A motor controller is let into the underside of a drone's wing, so that the airstream cools it. It needs a seat inside the skin. The datum is the middle of the controller plate's inner face, with z pointing out of the wing.

- The plate is 80 x 32 x 2 mm, with two 3.2 mm holes 72 apart on its long centre line.
- A potted body, 64 x 28, reaches 10 mm into the wing from the plate.
- The skin is 0.95 mm polycarbonate with an opening of 81.4 x 33.4. It is curved: its outside stands at z = 2.5 in the middle of the opening and near z = 2 at the long edges.
- The controller weighs 62 g, and dives reach 15 g.
- It is removed from outside with a screwdriver.
- The wing floods with sea water.
- 40 a year.

The load is small: 0.062 x 15 x 9.81 = 9 N. What matters is a flat seat behind a curved skin, and a printed frame in PA12 gets both faces right without any tool.

The frame is 89 x 42 mm outside, so it laps the skin round the opening for glue. Its outer face follows the skin's inside, and a recess of 81 x 33 in it drops to a flat ledge at z = 0. The plate lies there with 0.5 mm all round.

The ledge is 2.4 mm thick. Its window, 64.8 x 28.8, lets the potted body through, and leaves most of the support at the plate's ends, where the screws are. Two 7 mm bosses, 8 mm deep, give thread-forming screws their grip; they end 0.1 mm short of the window.

CAD program (CadQuery, mm):

```python
"""Right controller frame, in its place in the craft: x along the span from the centre line, y aft, z up from the chord plane.
The brief's datum is the origin of the plane "ledge", whose z points down, out of the wing."""

import math
import cadquery as cq

SIDES = (1, -1)
HALF_SPAN = 750
ROOT_LE, TIP_LE, ROOT_TE, TIP_TE = -486, -233, 4, 14
THICKNESS, CAMBER = 0.172, 0.027  # shares of the chord
REFLEX = (0.029, 0.2)  # how far the lower surface sinks aft, and from where
TE_HALF, DRAFT = 1.2, 3
SKIN = 0.95
BOND = 0.15
NOSE_END, CROWN_START = 0.22, 0.26  # shares of the chord at which the section's curves meet
TRIM_R = 2.5  # inside corners of the skins' openings
SPAR_SHARE = 0.2
WELL_RIB = 252
BOOM_X = 374
AIR_ESC = (64, 28, 10)
SINK = (80, 32, 2)
SINK_BOLTS = 72
SINK_AT = (298, 25)
SINK_IN, SINK_TILT = 1.5, 3  # so that both long edges of the flat plate meet the curved skin


def leading(x):
    return ROOT_LE + (TIP_LE - ROOT_LE) * x / HALF_SPAN


def trailing(x):
    return ROOT_TE + (TIP_TE - ROOT_TE) * x / HALF_SPAN


def along(x, share):
    """The y that lies at that share of the chord."""
    return leading(x) + share * (trailing(x) - leading(x))


SPAR_SWEEP = math.atan2(along(HALF_SPAN, SPAR_SHARE) - along(0, SPAR_SHARE), HALF_SPAN)


def wing(x, y):
    """Height of the plain wing's lower surface: a NACA four-digit thickness on a mean line that is arched in front and reflexed behind."""
    chord = trailing(x) - leading(x)
    f = max((y - leading(x)) / chord, 0)
    half = 5 * THICKNESS * (0.2969 * math.sqrt(f) - 0.126 * f - 0.3516 * f**2 + 0.2843 * f**3 - 0.1036 * f**4)
    sink, start = REFLEX
    t = max(f - start, 0) / (1 - start)
    return chord * (4 * CAMBER * f * (1 - f) - half - sink * 27 / 4 * t * t * (1 - t)) - TE_HALF * f


def flank(x, inset):
    """Control points (y, z) of the lower skin's nose curve, from the outline to the shoulder; inset measures into the craft."""
    skew = math.cos(math.atan2(TIP_LE - ROOT_LE, HALF_SPAN))  # cosine of the section's angle to the outline's normal
    inward, up = cq.Vector(1, 0), cq.Vector(0, -1)
    y = along(x, NOSE_END)
    slope = math.atan(wing(x, y - 0.5) - wing(x, y + 0.5))
    leg = (along(x, CROWN_START) - y) / 2

    def shift(a, b):
        return (inward * (math.sin((a + b) / 2) / skew) - up * math.cos((a + b) / 2)) * (inset / math.cos((a - b) / 2))

    rim = cq.Vector(leading(x), 0)
    corner_y = along(x, CROWN_START) - leg
    corner = cq.Vector(corner_y, wing(x, corner_y))
    down = (inward * math.cos(slope) + up * math.sin(slope)) * -1
    shoulder = corner + down * leg
    rise, run = abs(shoulder.y), shoulder.x - rim.x
    reach = min(0.62 * run / math.cos(slope), 0.36 * rise / max(math.sin(slope), 0.01))
    lift = (up + inward * math.tan(math.radians(DRAFT))) * (0.42 * rise)
    steep = math.atan2(abs((shoulder + down * reach - lift).y), run - reach * math.cos(slope))
    return [
        rim + inward * (inset / skew),
        rim + lift + shift(math.pi / 2, steep),
        shoulder + down * reach + shift(steep, slope),
        shoulder + shift(slope, slope),
    ]


def room_section(x, inset=SKIN + BOND):
    """The room between the lower skin's nose curve and the chord plane."""
    points = flank(x, inset)
    return cq.Workplane("YZ", origin=(x, 0, 0)).bezier(points).lineTo(points[-1].x, 0).close().val()


def wing_room(x0, x1):
    """The lower front inside of the plain wing between two stations."""
    return cq.Workplane(obj=cq.Solid.makeLoft([room_section(x) for x in (x0, x1)], True))


PILOT = {2.2: 1.7, 2.9: 2.3}  # thread-forming screws


def sink_plane():
    """On the lower skin, under an air controller and in its propeller's wash; x runs outward along the spar."""
    way = cq.Vector(math.cos(SPAR_SWEEP), math.sin(SPAR_SWEEP), 0)
    x = SINK_AT[0] + SINK_AT[1] * math.sin(SPAR_SWEEP)
    y = along(SINK_AT[0], SPAR_SHARE) - SINK_AT[1] * math.cos(SPAR_SWEEP)
    z = wing(x, y)
    normal = cq.Vector(wing(x + 1, y) - z, wing(x, y + 0.5) - wing(x, y - 0.5), -1).normalized()
    tilt = cq.Location(cq.Vector(0, 0, 0), way, -SINK_TILT)
    out = cq.Vector(*(tilt * cq.Location(normal)).toTuple()[0])
    return cq.Plane(cq.Vector(x, y, z) - out * SINK_IN, way - out * way.dot(out), out)


def rounded(width, height, r):
    return cq.Sketch().rect(width, height).vertices().fillet(r)


def sink_bolts():
    return [(s * SINK_BOLTS / 2, 0) for s in SIDES]


def make_right_controller_frame():
    """A ledge for the air controller, bonded inside the lower skin."""
    ledge = cq.Workplane(sink_plane()).workplane(offset=-SINK[2])
    frame = ledge.workplane(offset=-2.4).placeSketch(rounded(SINK[0] + 9, SINK[1] + 10, 8)).extrude(5)
    frame = frame.intersect(wing_room(WELL_RIB, BOOM_X))
    frame = frame.cut(ledge.placeSketch(rounded(SINK[0] + 1, SINK[1] + 1, TRIM_R)).extrude(5))
    frame = frame.union(ledge.pushPoints(sink_bolts()).circle(7 / 2).extrude(-8))
    frame = frame.cut(ledge.pushPoints(sink_bolts()).circle(PILOT[2.9] / 2).extrude(-8))
    return frame.cut(ledge.placeSketch(rounded(AIR_ESC[0] + 0.8, AIR_ESC[1] + 0.8, 2)).extrude(-5))


result = make_right_controller_frame()
```
